- Pivot between the lid of a vacuum packaging machine and one of the four arms that carry it.
- Datum: outer face of the lid's wall, 3 mm stainless sheet with a 12 mm hole.
- The arm is 12 mm thick and swings with its inner face 16 mm from the datum. Its ball bearing, 10 × 30 × 9 mm, is flush with the arm's outer face, 28 mm out. Inboard of the bearing the arm has a 25 mm bore.
- A flanged M6 screw clamps the bearing's inner ring endwise.
- Load: about 335 N along the arm when the vacuum draws the lid down, an estimate still to be tested; 500,000 times in ten years.
- The joint with the wall must stay airtight and must not crack the thin sheet.
- Salt, meat juice, daily wiping.
- 2400 a year.

The thin wall is the weak member here, not the pin. The load acts at the middle of the bearing, 23.5 mm out, and tips the pin with 335 × 23.5 = 7900 N·mm. A weld round a 14 mm neck would carry that on a small circle. The pin therefore has a foot, 36 mm across and 6 mm thick. As the load per millimetre of weld falls with the square of the diameter, it drops to (14/36)², about 15%. A cone leads from the foot to the neck and keeps clear of the arm.

An 11.9 mm spigot centres the pin in the wall and stands 2 mm out inside, where it can be welded as well.

The bearing seat is 10 mm in diameter and starts at a 14 mm shoulder, 19 mm out. It ends 0.2 mm below the bearing's face, so the screw clamps the ring and not the pin. At the seat's root, bored for M6, the stress is 335 × 4.5/85 = 18 MPa.

All of it is round, so it is turned from stainless steel 304, which welds to the lid.

CAD program (CadQuery, mm):

```python
"""Lid pin."""

import cadquery as cq

TABLE_D = 560
ARM_T = 12
ARM_Y = TABLE_D / 2 + 9
CHAMFER = 0.5
EYE_BEARING = (10, 30, 9)  # 6200
LID_D = 546
LID_T = 3  # the lid's sheet; stiffened by ribs and a rim inside the lid, it bears 80 MPa and sags 0.5 mm under full vacuum
LID_PIN_D, LID_PIN_FOOT_T = 36, 6  # the foot spreads the arm's pull over the wall
LID_PIN_THREAD_L, LID_PIN_HOLE_D, LID_PIN_SHOULDER, SPIGOT_PLAY = 13, 12, (14, 4), 0.1
M6 = (6, 1)

face = ARM_Y + ARM_T - LID_D / 2
seat, shoulder, end = EYE_BEARING[0] / 2, face - EYE_BEARING[2], face - 0.2  # 6200, h6
collar, spigot, inner = LID_PIN_D / 2, (LID_PIN_HOLE_D - SPIGOT_PLAY) / 2, -LID_T - 2
neck, root = LID_PIN_SHOULDER[0] / 2, shoulder - LID_PIN_SHOULDER[1]
diameter, pitch = M6

part = (
    cq.Workplane("XZ")
    .polyline([(0, inner), (spigot - CHAMFER, inner), (spigot, inner + CHAMFER), (spigot, 0), (collar, 0), (collar, LID_PIN_FOOT_T), (neck, root), (neck, shoulder),
               (seat, shoulder), (seat, end - CHAMFER), (seat - CHAMFER, end), (0, end)])
    .close()
    .revolve(360, (0, 0, 0), (0, 1, 0))
)

# Blind thread, drilled three pitches deeper.
part = part.faces(">Z").workplane(origin=(0, 0, end)).hole(diameter, LID_PIN_THREAD_L)
part = part.faces(">Z").workplane(origin=(0, 0, end)).hole(round(diameter - pitch, 1), LID_PIN_THREAD_L + 3 * pitch)

result = part
```
